When a drone's arm is unlocked, its lock nut slides back along the arm, and something has to stop it there.

Positions are measured outward along the arm from the fold's joint plane.

1. The nut's outer end is at 48 mm when shut. It must travel 33 mm and then stop.
2. The nut's end face runs from 44.4 mm in bore to 51 mm across.
3. The arm there is a 44 mm aluminium tail over a bonded carbon tube with a 36 mm bore. Both are crossed at 86 mm by a horizontal hole: 4.1 mm in the tail, tapped M4 in the tube.
4. Two M4 x 8 button screws, one from each side, also secure tail to tube. They must not stick into the bore, where cables run.
5. The load is a nut pushed back by hand.
6. It works outdoors in spray; 1,600 are needed a year.

The stop face belongs at 48 + 33 = 81 mm, and the screws at 86 mm, so a ring 10 mm long has them in its middle. It is turned from 6061-T6 and anodised.

The bore is 44.1 mm, with a small lead-in to start it over the tail. The outside is 54 mm, so it covers the nut's whole 51 mm end face.

Two flats, 52 mm apart, give the screw heads a square seat. They also set the screws' depth: from 26 mm off the axis, an 8 mm screw ends at 18 mm, flush with the tube's bore.

The holes are tapped M4 through nearly 4 mm of wall. The ring therefore holds the thread that the thin tail has no room for, and guides the drill when the tube is drilled in place.

The part in CadQuery (millimetres):

```python
"""Stop ring."""

import cadquery as cq

SLEEVE_TO = 48
SLEEVE_D = 56
LOCK_PITCH = 3
LOCK_TURNS = 11
TAIL_D = 44
STOP_FROM, STOP_L, STOP_D, SCREW_FLATS = SLEEVE_TO + LOCK_PITCH * LOCK_TURNS, 10, 54, 52  # a ring on the arm's tail stops the lock nut, which these names call the sleeve
TONGUE_SCREW = STOP_FROM + STOP_L / 2


def lathe(profile):
    """A round body from its section, given as (diameter, place along the axis)."""
    return (
        cq.Workplane("XY")
        .polyline([(at, d / 2) for d, at in profile])
        .close()
        .revolve(360, (0, 0, 0), (1, 0, 0))
    )


STOP_INSIDE = [(TAIL_D + 1.1, STOP_FROM), (TAIL_D + 0.1, STOP_FROM + 0.5), (TAIL_D + 0.1, STOP_FROM + STOP_L)]


def screw_seats(x):
    """What two flats and their tapped holes take from the ring."""
    flats = (
        cq.Workplane("XY")
        .pushPoints([(x, s * (SCREW_FLATS / 2 + 2)) for s in (-1, 1)])
        .box(3 * STOP_L, 4, SLEEVE_D)
    )
    holes = cq.Workplane("XZ", origin=(x, 0, 0)).circle(2).extrude(SLEEVE_D / 2, both=True)
    return flats.union(holes)


result = lathe(STOP_INSIDE + [(STOP_D, STOP_FROM + STOP_L), (STOP_D, STOP_FROM)]).cut(screw_seats(TONGUE_SCREW))
```
